In a satellite's camera this plate holds a lens on one side and an image sensor on the other, at the right distance and on one axis. The lens weighs 1.9 kg, is 134 mm long and screws in by an M42 x 1 thread 7 mm long; from its shoulder to the sensor must be 45.46 mm, including a focusing shim of about 0.46 mm. The sensor lies 8 mm inside its housing's front face, which has four M4 clearance holes at 62 x 62 mm. A barrel, 114 mm outside and 98 mm inside, surrounds the lens and carries the plate on its end by six M4 threads on a 106 mm circle; launch brings 10 g, and two are made a year.

Distance and alignment are everything here, so spigot and lens thread are turned in one chucking, from 6061-T6.

A 97.9 mm spigot, 3 mm long, centres the plate in the barrel, and the lens's shoulder bears on its face through the shim. From there the lengths add up: 0.46 mm of shim, 3 mm of spigot, 34 mm of plate and boss, and 8 mm inside the sensor's housing make 45.46 mm. Changing the shim sets the focus without touching the plate.

The flange is 10 mm thick. At 10 g the lens pulls sideways with 186 N about 67 mm away, or 12.5 N m, which loads the worst of six screws with about 80 N. The boss is 97 mm across, so the screw heads clear it by 1 mm. It is bored 66 mm to save weight, which still leaves room for the sensor's M4 threads. The lens thread runs 8 mm, a little longer than the lens's own.

The part in FreeCAD (millimetres):

```python
"""Camera plate."""

import math
import FreeCAD as App
import Part
from FreeCAD import Vector

PITCH = {2.5: 0.45, 3: 0.5, 4: 0.7, 5: 0.8, 6: 1.0, 8: 1.25}
CLEAR = {2.5: 2.9, 3: 3.4, 4: 4.5, 5: 5.5, 6: 6.6}
BARREL_D = 114
BARREL_BORE = 98
PLATE_T = 10
PLATE_PCD = 106
MOUNT_D = 42
IMAGER_HOLES = 62
IMAGER_RECESS = 8
FLANGE_FOCAL, FOCUS_SHIM, PLATE_SPIGOT, PLATE_BOSS, PLATE_BORE, MOUNT_L = 45.46, 0.46, 3, 97, 66, 8  # M42: from the lens's shoulder to the sensor
PLATE_H = FLANGE_FOCAL - FOCUS_SHIM - PLATE_SPIGOT - IMAGER_RECESS


def polar(radius, bearing):
    return radius * math.cos(math.radians(bearing)), radius * math.sin(math.radians(bearing))


def circle_of(diameter, count, start=0):
    return [polar(diameter / 2, start + 360 * i / count) for i in range(count)]


def corners_of(length, width):
    return [(x * length / 2, y * width / 2) for x in (-1, 1) for y in (-1, 1)]


def turned(*points, edge=0.0):
    """A half section through (radius, z), revolved, its outer square corners broken by edge.

    With an edge, the points go counterclockwise."""
    points = [Vector(r, 0, z) for r, z in points]
    outline = []
    for before, here, after in zip(points[-1:] + points[:-1], points, points[1:] + points[:1]):
        into, away = (here - before).normalize(), (after - here).normalize()
        square = edge and abs(into.dot(away)) < 1e-6 and into.x * away.z - into.z * away.x > 0
        outline += [here - into * edge, here + away * edge] if square else [here]
    section = Part.Face(Part.makePolygon(outline + outline[:1]))
    return section.revolve(Vector(0, 0, 0), Vector(0, 0, 1), 360)


def tapped(d, depth):
    """A blind thread on its tap drill, which goes two and a half pitches deeper."""
    drill = round(d - PITCH[d], 2) / 2
    deep = depth + 2.5 * PITCH[d]
    return turned((0, 0), (d / 2, 0), (d / 2, -depth), (drill, -depth), (drill, -deep),
                  (0, -deep - drill / math.tan(math.radians(59))))


spigot, boss, bore, floor = BARREL_BORE / 2 - 0.05, PLATE_BOSS / 2, PLATE_BORE / 2, MOUNT_L - PLATE_SPIGOT
plate = turned((MOUNT_D / 2, -PLATE_SPIGOT), (spigot, -PLATE_SPIGOT), (spigot, 0), (BARREL_D / 2, 0), (BARREL_D / 2, PLATE_T), (boss, PLATE_T), (boss, PLATE_H),
               (bore, PLATE_H), (bore, floor), (MOUNT_D / 2, floor), edge=0.5)
holes = [Part.makeCylinder(CLEAR[4] / 2, PLATE_T + 2, Vector(x, y, -1)) for x, y in circle_of(PLATE_PCD, 6)]
thread = tapped(4, 9)
holes += [thread.translated(Vector(x, y, PLATE_H)) for x, y in corners_of(IMAGER_HOLES, IMAGER_HOLES)]

result = plate.cut(holes)
Part.show(result)
```
